The middle of a gripper's top face is open above its moving drive. A cover has to keep chips out, and workpieces may knock against it.

1. It lies in a round recess, 41.2 across and 1.3 deep. Take the recess floor as the datum.
2. Three M3 countersunk screws hold it, with heads 6 across and 1.5 high, at radius 15.8 and 120° apart. None may stand proud.
3. Jaws slide 0.3 below the datum, so nothing may project downward.
4. Fingers sweep over it at 2.3.
5. It sits in dry shop air with some dust.
6. 600 are needed each year, with no press tools.

A flat disc does the job, and without press tools it is laser-cut from 304 sheet, which needs no coating in shop air and stands knocks.

The screw heads set the thickness. They are 1.5 high and have to sit flush, so the sheet is 1.5. Each 90° countersink opens to 6 and ends 1.3 down in a hole of 3.4, which leaves a short straight edge instead of a knife edge. The disc then stands 0.2 above the gripper's face and 0.8 below the fingers.

At 40.5 across it has 0.35 of room all round in the recess. The underside stays flat for the jaws.

CAD program (build123d, mm):

```python
"""Cover."""

from math import cos, radians, sin
from build123d import *

SIDE_ANGLES = (30, 150, 270)
COVER_D = 40.5
COVER_T = 1.5
COVER_SCREW_R, COVER_HEAD_D = 15.8, 6
COVER_HOLE_D = 3.4
UP = (Align.CENTER, Align.CENTER, Align.MIN)


def polar(r, angle, t=0):
    """The point r out along angle and t to the left of that line."""
    a = radians(angle)
    return r * cos(a) - t * sin(a), r * sin(a) + t * cos(a)


with BuildPart() as cover:
    Cylinder(COVER_D / 2, COVER_T, align=UP)
    with Locations([(*polar(COVER_SCREW_R, a), COVER_T) for a in SIDE_ANGLES]):
        CounterSinkHole(COVER_HOLE_D / 2, COVER_HEAD_D / 2, counter_sink_angle=90)

result = cover.part
```
